Please design the shaft that carries and drives one wheel of a magnetic crawler. We need 120 a year.

Measure outward from the inner face of the inner bearing. That bearing is a tapered roller, 30 x 55 x 17, at 0 to 17. A worm wheel with a 38 mm bore sits at 19 to 57. A second tapered roller bearing, 35 x 62 x 18, follows at 57 to 75, and a 35 mm lip seal runs at 79 to 84. The wheel hub has a 32 mm bore, from 85 to 124. Worm wheel and hub are pressed on, and each has two opposite keyways for 10 x 8 x 36 keys. A cap on the hub's outer face is held by an M8 screw on the axis.

The tyre's middle is at 124.5 and loads the shaft with 6 kN while it turns. Torque is 200 N m rated, 300 peak. The gearbox is oiled; the outer end sees water.

The shaft steps down outward from a 43 mm collar, so worm wheel, outer bearing and hub all go on from the outer end. The inner bearing seats on the collar's other side. The worm wheel's seat stops 0.5 mm short, so the outer bearing bears on the wheel and not on a step.

The tyre's 6 kN acts 38.5 mm outside the start of the hub's keyseats: 231 N m. With two 5 mm deep seats cut into 32 mm, that is about 100 MPa, reversing each turn. At the hub, 200 N m is 12.5 kN. Over two keys, counted as one and a half, each bearing on 26 x 3 mm, it presses with 107 MPa. Both point to 42CrMo4, hardened and tempered. That steel rusts, and the hub's keyways would let water in to the keyseats, where rust starts cracks. So keys and hub go on with neutral-cure silicone sealant: thinly round the keys, in the hub's bore and on the 1 mm of shaft that stays bare beside the lip seal, and thickly in the hub's keyways, where the keys push the excess outward. It also goes under the cap and under the head of its screw. Whoever pulls the hub off renews it.

It is turned, keyseated on both sides and ground. Seats for bearings and presses are 0.02 mm over size. At a sharp inner corner a shaft cracks under reversing bending: where the hub's seat begins, 6 kN on 39.5 mm makes 237 N m, or 74 MPa in 32 mm before the corner multiplies it. So the steps' inner corners have a radius of 0.3 mm, which the chamfers of hub, worm wheel and inner bearing clear, and the one at the outer bearing 0.8 mm, which that bearing's 1 mm chamfer clears. At the hub, 0.3 mm multiplies the stress by about 2.8, to some 210 MPa, and this steel bears about 450 in reversing bending. The edges of the keyseats' floors, where the bending makes about 100 MPa, also have a radius of 0.3 mm, which the keys' chamfers clear. The end stays 1 mm inside the hub's face, so the M8 screw clamps the hub and not the shaft.

CAD program (build123d, mm):

```python
"""Axle shaft, with z outward; the inner face of the inner bearing lies at z = 19."""

from build123d import *

SIDES = (-1, 1)
UP = (0, 0, 1)
PITCH = {3: 0.5, 4: 0.7, 5: 0.8, 6: 1, 8: 1.25, 10: 1.5, 12: 1.75}
HUB_IN = 104
HUB_OUT = 143
HUB_BORE = 32  # keys and hub go on with sealant, which keeps water from the keyseats
INNER_BEARING = (30, 55, 17)
OUTER_BEARING = (35, 62, 18)
INNER_JOURNAL = INNER_BEARING[0] + 0.02
OUTER_JOURNAL = OUTER_BEARING[0] + 0.02
INNER_Z = 19
GEAR_IN = 38
GEAR_OUT = 76
GEAR_BORE = 38
PRESS = 0.02
AXLE_KEY = (10, 8, 36)
KEY_DEPTH = {10: 5, 6: 3.5, 5: 3}
GEAR_KEY_Z = 56.8
HUB_KEY_Z = 123
INNER_TOP = INNER_Z + INNER_BEARING[2]
AXLE_SHAFT = [(0, INNER_Z + 0.5), (INNER_JOURNAL, INNER_Z + 0.5, 1), (INNER_JOURNAL, INNER_TOP), (43, INNER_TOP, 0.3), (43, GEAR_IN, 0.3), (GEAR_BORE + PRESS, GEAR_IN), (GEAR_BORE + PRESS, GEAR_OUT - 0.5, 0.5), (OUTER_JOURNAL, GEAR_OUT - 0.5), (OUTER_JOURNAL, HUB_IN, 0.4), (HUB_BORE + PRESS, HUB_IN), (HUB_BORE + PRESS, HUB_OUT - 1, 0.8), (0, HUB_OUT - 1)]
# Diameter, z and radius of the steps' inner corners; the chamfers of the pieces that seat there clear them
STEP_RADII = [(INNER_JOURNAL, INNER_TOP, 0.3), (GEAR_BORE + PRESS, GEAR_IN, 0.3), (OUTER_JOURNAL, GEAR_OUT - 0.5, 0.8), (HUB_BORE + PRESS, HUB_IN, 0.3)]
KEYSEAT_RADIUS = 0.3  # round the floors, clear of the keys' chamfers


def corners(outline):
    """The (radius, z) corners of a turned outline, with its chamfers."""
    points, out = [Vector(p[0] / 2, p[1]) for p in outline], []
    for k, (p, row) in enumerate(zip(points, outline)):
        out += [p + (q - p).normalized() * row[2] for q in (points[k - 1], points[(k + 1) % len(points)])] if len(row) > 2 else [p]
    return [(round(p.X, 4), round(p.Y, 4)) for p in out]


def outline_on(plane, points):
    return plane * Face(Wire.make_polygon([(*p, 0) for p in points]))


def turned(outline):
    revolve(outline_on(Plane.XZ, corners(outline)), Axis.Z)


def at(point, way=UP):
    return Plane(origin=point, z_dir=way).location


def drill(places, way, d, depth):
    """Holes from these places on a face that looks this way."""
    with Locations(*[at(p, way) for p in places]):
        Cylinder(d / 2, depth, align=(Align.CENTER, Align.CENTER, Align.MAX), mode=Mode.SUBTRACT)


def tap(places, way, m, depth):
    """Blind threads, with the core hole three pitches deeper."""
    drill(places, way, m, depth)
    drill(places, way, round(m - PITCH[m] + 0.01, 1), depth + 3 * PITCH[m])


def keyseat(d, z, key, sides=(1,)):
    with BuildSketch(*[Plane((s * (d / 2 - KEY_DEPTH[key[0]]), 0, z), x_dir=UP, z_dir=(s, 0, 0)) for s in sides]) as seat:
        SlotOverall(key[2], key[0])
    extrude(seat.sketch, key[1], mode=Mode.SUBTRACT)


with BuildPart() as shaft:
    turned(AXLE_SHAFT)
    for d, z, radius in STEP_RADII:
        fillet([e for e in shaft.edges().filter_by(GeomType.CIRCLE) if abs(e.center().Z - z) < 0.01 and abs(e.radius - d / 2) < 0.01], radius)
    keyseat(GEAR_BORE, GEAR_KEY_Z, AXLE_KEY, SIDES)
    keyseat(HUB_BORE, HUB_KEY_Z, AXLE_KEY, SIDES)
    fillet([e for floor in shaft.faces().filter_by(Axis.X) for e in floor.edges()], KEYSEAT_RADIUS)  # only the keyseats' floors look along x
    tap([(0, 0, HUB_OUT - 1)], UP, 8, 18)

result = shaft.part
```
